The front of a contactor's case, 18 mm wide and 45 mm high, is open and needs a closing piece with a view of a status flag. It goes on last, by hand, without tools. From the case's front plane and its middle: two fixed ledges offer rear-facing edges 7.1 mm behind the plane, with their inner faces 17.8 mm above and below the middle. A steel core reaches 16 mm above and below at that depth. The case's side walls are 16 mm apart inside. Rivet seats of 4.2 mm diameter and 1.3 mm depth lie in both sides, 1.7 mm behind the plane and 19.7 mm above and below. A clear pane, 3.58 x 2.58 mm and 1 mm thick with a flange behind, presses in from the rear, 13.4 mm above the middle and 5.8 mm right of it. The front may stand 3 mm proud. 300,000 are needed a year.

Closing by hand calls for snaps, and PA6 V0 matches the case in insulation and bends enough. The plate is 1.4 mm thick at the middle and bows back 0.5 mm towards its ends.

Two arms, 6 mm wide and about 1 mm thick, run back between the ledges and the core. Each barb sits 7.3 mm from the plate and catches 0.5 mm of its ledge. Snapping in strains the root by about 1.5 x 1 x 0.5 / 7.3² = 1.4%, which PA6 stands once. The barb has 0.2 mm of play behind its edge, so it can drop in fully.

Four small nibs fit inside the side walls with 0.1 mm to spare and centre the cover. The window is 3.5 x 2.5 mm, 0.08 mm under the pane each way, so the pane holds by its press fit. The corners are notched where the rivet seats reach the plate.

The part in build123d (millimetres):

```python
"""Cover.

X runs forward from the case's back, and the case's front plane is at X = 64.1.
Y runs up from the front's middle, level with the middle of the rail that carries the case.
Z runs to the left, seen from the front, from the middle of the width.
"""

from build123d import *

CUT = Mode.SUBTRACT
DRAFT = 0.5
PLAY = 0.2  # running clearance of moulded pieces
SNUG = 0.1  # round what only lies in the case
HALF, TOP, DEPTH = 9, 40.5, 65.5
NOSE, SHOULDER = 22.5, 48.5  # DIN 43880 cover window: nose 45 high, 44 in front of the rail
NOSE_R, BOW, EDGE_R = 2, 0.5, 0.3
STEP, TERRACE = 31, 29.5  # top of the coil step, face of the power screws
BEVEL_X, BEVEL_Y = 1.5, 2
RIB = 1
INNER = 8
FLOOR, RECESS, RAIL_SLOT = 4.5, 17.75, 1.1
HOOK_X, HOOK_TIP, HOOK_Y, HOOK_ROOT = 1.5, 1, 15.2, 29
HUMP_X, HUMP_Y = 0.7, 5
LIP_X = 2
LIP_Y = -20
NICK_X = 3
FRONT_RIVETS = [(62.4, 19.7), (62.4, -19.7)]
SEAT_D = 4.2
SEAT_Z = 7.7
COVER_X = 64.1
WINDOW_Y, WINDOW_Z, WINDOW_H, WINDOW_W = 13.4, -5.8, 3.5, 2.5
CATCH_X, CATCH_Y, SNAP_W, BARB, BARB_L = 57, 17.8, 6, 0.6, 1.6
OUTER_LEG = 10.4
PAD_L = 10


def rectangle(x0, x1, y0, y1):
    return [(x0, y0), (x1, y0), (x1, y1), (x0, y1)]


def flipped(points):
    """The same corners below the rail's middle."""
    return [(x, -y) for x, y in reversed(points)]


def draw(sketch, z0, z1, mode=Mode.ADD, draft=DRAFT):
    """Extrudes a sketch from z0 to z1, narrowing by the draft."""
    root = Plane(origin=(0, 0, z0), z_dir=(0, 0, z1 - z0))
    solids = [Solid.extrude(face.moved(Pos(Z=z0)), (0, 0, z1 - z0)) for face in sketch.faces()]
    if draft:
        solids = [solid.draft(solid.faces().filter_by(Axis.Z, reverse=True), root, draft) for solid in solids]
    add(solids, mode=mode)


def prism(points, z0, z1, mode=Mode.ADD, draft=DRAFT):
    with BuildSketch() as outline:
        Polygon(*points, align=None)
    draw(outline.sketch, z0, z1, mode, draft)


def block(x0, x1, y0, y1, z0, z1, mode=Mode.ADD, draft=DRAFT):
    prism(rectangle(x0, x1, y0, y1), z0, z1, mode, draft)


def pair(x0, x1, y0, y1, z0, z1, mode=Mode.ADD, draft=DRAFT):
    """A block above the rail's middle and its twin below."""
    for end in (1, -1):
        block(x0, x1, end * y0, end * y1, z0, z1, mode, draft)


def posts(places, d, z0, z1, mode=Mode.ADD, draft=DRAFT):
    with BuildSketch() as circles:
        with Locations(*places):
            Circle(d / 2)
    draw(circles.sketch, z0, z1, mode, draft)


def both_ends(points):
    return [points, flipped(points)]


def side_view():
    """Outline of the case with its cover."""
    upper = [(0, HOOK_ROOT), (0, TOP), (TERRACE - BEVEL_X, TOP), (TERRACE, TOP - BEVEL_Y), (TERRACE, STEP),
             (SHOULDER, STEP), (SHOULDER, NOSE), (DEPTH - BOW, NOSE)]
    foot = [(0, LIP_Y), (NICK_X, LIP_Y), (NICK_X, -RECESS), (FLOOR, -RECESS), (FLOOR, -HUMP_Y), (HUMP_X, -HUMP_Y),
            (HUMP_X, HUMP_Y), (FLOOR, HUMP_Y), (FLOOR, RECESS), (FLOOR - RAIL_SLOT, RECESS),
            (HOOK_X + HOOK_TIP, HOOK_Y), (HOOK_X, HOOK_Y)]
    with BuildSketch() as view:
        with BuildLine():
            Polyline(*flipped(upper[1:]), *foot, *upper)
            ThreePointArc((DEPTH - BOW, NOSE), (DEPTH, 0), (DEPTH - BOW, -NOSE))
        make_face()
        fillet(view.vertices().group_by(Axis.X)[-1], NOSE_R)
        fillet(view.vertices().sort_by_distance((0, LIP_Y))[0], LIP_X - 0.5)
    return view.sketch


arm, hook = CATCH_Y - SNUG, CATCH_X - PLAY
with BuildPart() as cover:
    with BuildSketch():
        add(side_view())
        Polygon(*rectangle(COVER_X, DEPTH + 1, -TOP, TOP), align=None, mode=Mode.INTERSECT)
    extrude(amount=HALF, both=True)
    fillet(cover.edges().filter_by(GeomType.CIRCLE), EDGE_R)
    for side in (1, -1):
        posts(FRONT_RIVETS, SEAT_D, side * SEAT_Z, side * HALF, CUT, 0)
        pair(COVER_X - RIB, COVER_X, PAD_L / 2 + 2 * RIB, OUTER_LEG, side * (INNER - SNUG), side * (INNER - SNUG - RIB), draft=0)
    with BuildSketch(Plane.YZ.offset(COVER_X)):
        with Locations((WINDOW_Y, WINDOW_Z)):
            Rectangle(WINDOW_H, WINDOW_W)
    extrude(amount=DEPTH - COVER_X, mode=CUT)

    # Snap arms
    tip = hook - BARB_L
    snap = [(COVER_X, arm), (hook, arm - SNUG), (hook, arm + BARB), (hook - PLAY, arm + BARB),
            (tip, arm - PLAY), (tip, arm - RIB + SNUG), (COVER_X, arm - RIB)]
    for outline in both_ends(snap):
        prism(outline, -SNAP_W / 2, SNAP_W / 2, draft=0)

result = cover.part
```
